- Job: cover the camera and electronics of a palm-sized drone, and let air out.
- Datum: craft's centre, z = 0 at the tops of the two side bosses, y to the tail.
- Side bosses at (±23, 0) take 1.4 mm screws with 3.7 mm heads.
- Front screw at (0, -18.0) has a 2.0 mm shoulder up to z 1.0; the rubber grommet round it tops out at z -0.8.
- Lens: 10.6 mm across, front at (0, -10.2, 12.0) when looking 30° up. It pivots about (y -2.0, z 7.3), must reach 20° to 40°, and needs an upper stop soon after.
- Antenna base: 4.4 mm wide, leaves (0, 14.4, 8.3) rearward at 40° up. It stays when the cover comes off.
- Hot chips lie near (±5, 6).
- Under the wings, two screws at (±18.0, 0) hold the camera's mount; their 3.7 mm heads top out at z 2.1.
- Propellers: 25 mm radius about (±30, ±30); keep out of their discs.
- Load: 20 N down on the top.
- Quantity: 20,000 a year.

The cover takes knocks and comes off for service, so I choose polypropylene, which gives and springs back. It is injection moulded with a wall of about 0.9 mm and is open underneath, so the core draws straight out.

A dome 19.5 mm high houses the camera. Its 12 x 12.8 mm window leaves 0.7 mm beside the lens, and the window's brow stops the tilt at 44.5°. Narrow wings run out to the side screws between the propeller discs. The front foot has a 0.8 mm pad that reaches down to the grommet.

At the tail a 4.9 mm notch straddles the antenna's base. It is open at the bottom, so the cover lifts off without unplugging anything. Two large vents open over the chips and four slots in the wings, all cut along the mould's pull. The dome under 20 N, and under lighter loads that last, still has to be tested.

CAD program (CadQuery, mm):

```python
"""Canopy. Here z = 0 lies at the motors' seats; the brief's z = 0 is RIM, 14.9 mm higher."""

from math import cos, radians, sin, sqrt, tan
import cadquery as cq

ARM = 30  # motors stand at +-ARM
CANOPY_SCREW = 23  # from the middle
HOLES = 25.5
BOARD_Z = 10.9
BOARD_T = 1.2
BOARD_SCREW = HOLES / sqrt(2)
GROMMET_D = 4.4
GROMMET_TOP = 2
SHOULDER_HOLE = 2.2
VIDEO_Z = BOARD_Z + BOARD_T + GROMMET_TOP
VIDEO_T = 0.8
RIM = VIDEO_Z + VIDEO_T  # canopy and camera mount stand at this height
CLEAR_D = 1.6
WALL = 0.9
DOME_TOP, DOME_PEAK, DOME_NOSE, DOME_BACK, DOME_HALF, TAIL = 34.4, -2, -15, 6.4, 9.9, 15.4
BACK_PLAN = [(9.2, -3), (11.2, 3), (10.4, 7.2), (7.2, 10.2), (3.4, 12.2), (0, 14.4)]
BACK_RIDGE, SHOULDER = 26.4, 22.2
WING = [(6, -7.6, -5, 5.3, 23.4), (16.5, -5.7, -3, 4.8, 20.2), (23.6, -3.1, -1.7, 3.5, 17.7)]  # x, front foot, crease, back, top
VENT = [(2.1, 8.8), (2.3, 5.9), (6.6, 3.7), (8.4, 0.6), (9.2, -2), (9.7, 4.4), (7.4, 8)]
GILLS, GILL_ANGLE = [(17.2, 0.6), (14.4, -0.5)], -21
FOOT_D, FOOT_T = 4.6, 1
TILT = 30
LENS_AT = (0, -10.2, 26.9)
WINDOW = (12, 12.8)
WINDOW_R = 5.5
AERIAL_AT = (0, 14.4, 23.2)
AERIAL_ANGLE = 40
AERIAL_BASE = 4.4
NOTCH_W = AERIAL_BASE + 0.5  # the canopy's tail straddles the antenna's base
LENS = cq.Plane(origin=LENS_AT, xDir=(1, 0, 0), normal=(0, -cos(radians(TILT)), sin(radians(TILT))))
AERIAL = cq.Plane(origin=AERIAL_AT, xDir=(1, 0, 0), normal=(0, cos(radians(AERIAL_ANGLE)), sin(radians(AERIAL_ANGLE))))


def flared(width, foot, top, angle, middle=0):
    """A section that is width wide at its foot and opens upward by angle a side."""
    more = (top - foot) * tan(radians(angle))
    return [(middle - width / 2, foot), (middle + width / 2, foot), (middle + width / 2 + more, top), (middle - width / 2 - more, top)]


def canopy_body(inset):
    """The canopy as a solid, standing in by inset from its outer faces."""
    plans = []  # the back, which frames the vents
    for z, scale in ((RIM, 1), (BACK_RIDGE + 1, 0.92)):
        side = [(scale * (x - inset * x / 9.5), scale * (y - inset * (y - 5.7) / 7.3)) for x, y in BACK_PLAN]
        plans.append(
            cq.Workplane("XY", origin=(0, 0, z))
            .moveTo(-side[0][0], side[0][1])
            .lineTo(*side[0])
            .spline(side[1:], includeCurrent=True)
            .spline([(-x, y) for x, y in side[-2::-1]], includeCurrent=True)
            .close()
            .val()
        )
    ridge = (
        cq.Workplane("XZ")
        .moveTo(-12, RIM)
        .lineTo(12, RIM)
        .lineTo(12, SHOULDER - inset)
        .threePointArc((0, BACK_RIDGE - inset), (-12, SHOULDER - inset))
        .close()
        .extrude(ARM, both=True)
    )
    body = cq.Workplane(obj=cq.Solid.makeLoft(plans)).intersect(ridge)

    sections = []
    for x, front, crease, back, top in WING:
        points = [(front + 1.1 * inset, RIM), (back - inset, RIM), (back - 0.4 - inset, top - 0.4 - 1.1 * inset), (crease + 0.7 * inset, top - 1.1 * inset)]
        section = cq.Sketch().polygon([*points, points[0]]).vertices("not <Y").fillet(1.2 - inset).reset()
        sections.append(section.faces().val().outerWire().moved(cq.Plane.YZ((x, 0, 0)).location))
    wing = cq.Workplane(obj=cq.Solid.makeLoft(sections))
    if inset:
        wing = wing.cut(cq.Workplane("YZ", origin=(BOARD_SCREW + 2.15, 0, 0)).rect(100, 100).extrude(20))
    body = body.union(wing).union(wing.mirror("YZ"))

    levels = []
    for high in (0, 0.17, 0.34, 0.5, 0.64, 0.76, 0.86, 0.935, 0.983, 1):  # a dome that runs out in a ridged spine
        full, fuller = (max(sqrt(1 - high**n) * (1 - 0.04 * high), 0.0005) for n in (2.9, 4.2))  # the peak is all but a point
        half, nose, back = ((size - inset) * full for size in (DOME_HALF, DOME_PEAK - DOME_NOSE, DOME_BACK - DOME_PEAK))
        spine = (TAIL - DOME_PEAK - 2.2 * inset) * fuller - back
        side = [(half * cos(radians(t)), (back - nose) / 2 + (back + nose) / 2 * sin(radians(t))) for t in (-45, 0, 42)]
        side += [((3.6 - 0.9 * inset) * full, back + 0.1 * spine), ((2.2 - 0.9 * inset) * full, back + 0.6 * spine), (0.25 * full, back + spine)]
        levels.append(
            cq.Workplane("XY", origin=(0, DOME_PEAK, RIM + high * (DOME_TOP - RIM - inset)))
            .spline(
                [*[(-x, y) for x, y in side[::-1]], (0, -nose), *side],
                parameters=[-4.9, -4.3, -3.7, -2.9, -2, -1, 0, 1, 2, 2.9, 3.7, 4.3, 4.9],
            )
            .close()
            .val()
        )
    return body.union(cq.Workplane(obj=cq.Solid.makeLoft(levels)))


def under_aerial(width, start):
    """A round-topped wedge along the antenna's axis, from start inward, that reaches down past the canopy's rim."""
    wedge = cq.Workplane(AERIAL).workplane(offset=start).polyline(flared(width, 0, 16, 1)).close().extrude(-10 - start)
    return wedge.union(cq.Workplane(AERIAL).workplane(offset=start).circle(width / 2).extrude(-10 - start))


canopy = canopy_body(0)
nose = (
    cq.Sketch()
    .polygon([(-5.4, -11), (0, -BOARD_SCREW - 5.6), (5.4, -11), (-5.4, -11)])
    .vertices("<Y")
    .fillet(FOOT_D / 2)
    .reset()
)
canopy = canopy.union(cq.Workplane("XY", origin=(0, 0, RIM)).placeSketch(nose).extrude(FOOT_T, taper=2))

# a pad that reaches down to the front grommet
canopy = canopy.union(cq.Workplane("XY", origin=(0, -BOARD_SCREW, RIM)).circle(GROMMET_D / 2).extrude(-VIDEO_T))

feet = (
    cq.Workplane("XY", origin=(0, 0, RIM))
    .pushPoints([(-CANOPY_SCREW, 0), (CANOPY_SCREW, 0)])
    .circle(FOOT_D / 2 - 0.3)
    .extrude(FOOT_T)
)
canopy = canopy.union(feet)
canopy = canopy.cut(canopy_body(WALL))
canopy = canopy.cut(under_aerial(NOTCH_W, 4))  # open below, so that the canopy lifts off the antenna

vents = (
    cq.Workplane("XY", origin=(0, 0, RIM + 3))
    .polyline(VENT)
    .close()
    .extrude(20)
    .edges("|Z")
    .filter(lambda e: e.Center().x > 3 and e.Center().y > 0)
    .fillet(4)
    .edges("|Z")
    .filter(lambda e: e.Center().x < 3)
    .fillet(0.8)
    .edges("|Z and <Y")
    .fillet(0.3)
)
gills = (
    cq.Workplane("XY", origin=(0, 0, RIM + 3))
    .pushPoints(GILLS)
    .slot2D(4.4, 1, GILL_ANGLE)
    .extrude(20)
)
for opening in (vents, gills):
    canopy = canopy.cut(opening).cut(opening.mirror("YZ"))

window = cq.Sketch().rect(*WINDOW).vertices().fillet(WINDOW_R).reset()
canopy = canopy.cut(cq.Workplane(LENS).workplane(offset=-4).placeSketch(window).extrude(12))

for x in (-CANOPY_SCREW, CANOPY_SCREW):
    canopy = canopy.cut(cq.Workplane(obj=cq.Solid.makeCone(2.05, 2.3, 5, pnt=cq.Vector(x, 0, RIM + FOOT_T))))
for x, y, d in ((-CANOPY_SCREW, 0, CLEAR_D), (CANOPY_SCREW, 0, CLEAR_D), (0, -BOARD_SCREW, SHOULDER_HOLE)):
    hole = cq.Solid.makeCone(d / 2, d / 2 + 0.05, VIDEO_T + FOOT_T, pnt=cq.Vector(x, y, VIDEO_Z))
    canopy = canopy.cut(cq.Workplane(obj=hole))

result = canopy
```
